- This disc is the lower half of a hand-change coupling and carries a robot gripper's frame. Datum: centre of the joint face, Z up.
- Above: a flat coupling face 64 mm across. A 5 mm dowel stands 4 mm out of it at Y +22 and only clocks the joint.
- Centre: a hardened stud, to be pressed in, with a shank 18.04 mm across in the disc and 17.95 mm above it. It must stand 12.5 mm above the joint, and its shoulder is 16.5 mm below its top. The head under the shoulder is 22 mm across and 2 mm thick, with a flat 10 mm from the axis that must face -Y.
- Below: four posts, 8 mm across, at X ±13.5, Y ±23.4, with pilots 6.2 mm across and 1.5 mm long and M4 threads.
- M4 × 12 button-head screws, heads 7.6 × 2.2 mm, must lie below the joint face.
- Loads: 1 kN closing pull on the stud, 30 N from hand and goods.
- Room: 70 mm across. 200 a year.

The stud fixes the thickness: 4 mm between its shoulder and the joint face, plus 2 mm to sink its head, makes 6 mm. The head's seat is 22.5 mm across with a flat at 10.05 mm, so the stud can only go in facing the right way. The 18 mm hole gives 0.04 mm of interference, and the head takes the pull.

At each post a 6.5 × 1.8 mm seat below takes the pilot, and an 8 × 2.5 mm bore above hides the screw head. That leaves 1.7 mm of metal between them. The pilot ends 0.3 mm short of its seat's floor, so the screw clamps the disc against the post's 8 mm shoulder. The play of 0.3 mm lets four pilots enter at once.

The dowel gets a radial slot, 5.1 mm wide and 6.1 mm long, so that it clocks the joint without fighting the stud over centring. At 4.5 mm deep it stays blind.

6061-T6 is light and strong enough. The joint face and stud hole are turned in one chucking so that the stud stands square; the rest is milled.

The part in FreeCAD (millimetres):

```python
"""Tool half. The origin is the centre of its underside, Z up; the joint face, the brief's datum, lies at Z = 6."""

import math
import FreeCAD as App
import Part
from FreeCAD import Vector

EDGE = 0.3  # usual edge break and lead-in
CLEAR = {2: 2.4, 3: 3.4, 4: 4.5, 5: 5.5, 6: 6.6}  # clearance holes by thread
PILOT_PLAY = 0.05  # between the stud's flat and its seat
POST_PCD = 54
POST_ANGLES = (60, 120, 240, 300)
POST_PILOT_D = 6.5  # of the seats for the posts' pilots
POST_SEAT_DEPTH = 1.8  # of the pilots' holes
POST_THREAD = 4
POST_HEAD_BORE = 8  # for the button heads in the tool half
POST_HEAD_DEPTH = 2.5
COUPLING_D = 64
COUPLING_CHAMFER = 0.4
TOOL_T = 6
STUD_SEAT_D = 22.5  # takes the stud's head
STUD_SEAT_R = 3  # beside its flat
DOWEL_D = 5  # clocks the two halves, and is shut in between them
DOWEL_Y = 22
DOWEL_SLOT_W = DOWEL_D + 0.1  # a radial slot, so that the stud alone centres
DOWEL_SLOT_L = DOWEL_D + 1.1
DOWEL_SLOT_DEPTH = 4.5
STUD_D = 18  # of its hole
STUD_HEAD_T = 2
STUD_FLAT = 10  # from the axis
POST_SPOTS = [(POST_PCD / 2 * math.cos(math.radians(a)), POST_PCD / 2 * math.sin(math.radians(a))) for a in POST_ANGLES]


def turned(profile):
    """A solid of revolution about z from (radius, z) corners."""
    points = [Vector(r, 0, z) for r, z in profile]
    face = Part.Face(Part.makePolygon(points + points[:1]))
    return face.revolve(Vector(0, 0, 0), Vector(0, 0, 1), 360)


def lead_in(d):
    """The chamfer of a hole's mouth, down from z = 0."""
    return Part.makeCone(d / 2 + EDGE, d / 2 - EDGE, 2 * EDGE, Vector(0, 0, 0), Vector(0, 0, -1))


def dowel_slot():
    r = DOWEL_SLOT_W / 2
    low = DOWEL_Y - (DOWEL_SLOT_L / 2 - r)
    high = DOWEL_Y + (DOWEL_SLOT_L / 2 - r)
    return Part.Face(Part.Wire([
        Part.LineSegment(Vector(r, low, 0), Vector(r, high, 0)).toShape(),
        Part.Arc(Vector(r, high, 0), Vector(0, high + r, 0), Vector(-r, high, 0)).toShape(),
        Part.LineSegment(Vector(-r, high, 0), Vector(-r, low, 0)).toShape(),
        Part.Arc(Vector(-r, low, 0), Vector(0, low - r, 0), Vector(r, low, 0)).toShape(),
    ]))


def flatted(d, flat, corner_r):
    """A circle with a flat toward -Y."""
    r = d / 2
    # centre of the right corner's arc, and where that arc meets the circle
    cy = corner_r - flat
    cx = math.sqrt((r - corner_r) ** 2 - cy ** 2)
    a = math.atan2(cy, cx)
    x, y = r * math.cos(a), r * math.sin(a)
    # middle of the corner's arc
    m = (a - math.pi / 2) / 2
    mx, my = cx + corner_r * math.cos(m), cy + corner_r * math.sin(m)
    return Part.Face(Part.Wire([
        Part.Arc(Vector(x, y, 0), Vector(0, r, 0), Vector(-x, y, 0)).toShape(),
        Part.Arc(Vector(-x, y, 0), Vector(-mx, my, 0), Vector(-cx, -flat, 0)).toShape(),
        Part.LineSegment(Vector(-cx, -flat, 0), Vector(cx, -flat, 0)).toShape(),
        Part.Arc(Vector(cx, -flat, 0), Vector(mx, my, 0), Vector(x, y, 0)).toShape(),
    ]))


def stud_seat():
    return flatted(STUD_SEAT_D, STUD_FLAT + PILOT_PLAY, STUD_SEAT_R)


rim, hole, c = COUPLING_D / 2, STUD_D / 2, COUPLING_CHAMFER
half = turned([(hole, 0), (rim - c, 0), (rim, c), (rim, TOOL_T - c), (rim - c, TOOL_T), (hole, TOOL_T)])

half = half.cut(stud_seat().extrude(Vector(0, 0, STUD_HEAD_T)))
seat_edges = [e for e in half.Edges if abs(e.CenterOfMass.z) < 1e-4 and e.BoundBox.XMax < STUD_SEAT_D / 2 + 1]
half = half.makeChamfer(EDGE, seat_edges)

mouth = lead_in(STUD_D).rotated(Vector(0, 0, 0), Vector(1, 0, 0), 180)
half = half.cut(mouth.translated(Vector(0, 0, STUD_HEAD_T)))

for x, y in POST_SPOTS:
    half = half.cut(Part.makeCylinder(CLEAR[POST_THREAD] / 2, TOOL_T + 2, Vector(x, y, -1)))
    half = half.cut(Part.makeCylinder(POST_HEAD_BORE / 2, POST_HEAD_DEPTH + 1, Vector(x, y, TOOL_T - POST_HEAD_DEPTH)))
    half = half.cut(Part.makeCylinder(POST_PILOT_D / 2, POST_SEAT_DEPTH + 1, Vector(x, y, -1)))

slot = dowel_slot().translated(Vector(0, 0, TOOL_T))
half = half.cut(slot.extrude(Vector(0, 0, -DOWEL_SLOT_DEPTH)))
slot_centre = Vector(0, DOWEL_Y, TOOL_T)
slot_edges = [
    e for e in half.Edges
    if abs(e.CenterOfMass.z - TOOL_T) < 1e-4 and e.CenterOfMass.distanceToPoint(slot_centre) < DOWEL_SLOT_L / 2
]
half = half.makeChamfer(EDGE, slot_edges)

result = half
Part.show(result)
```
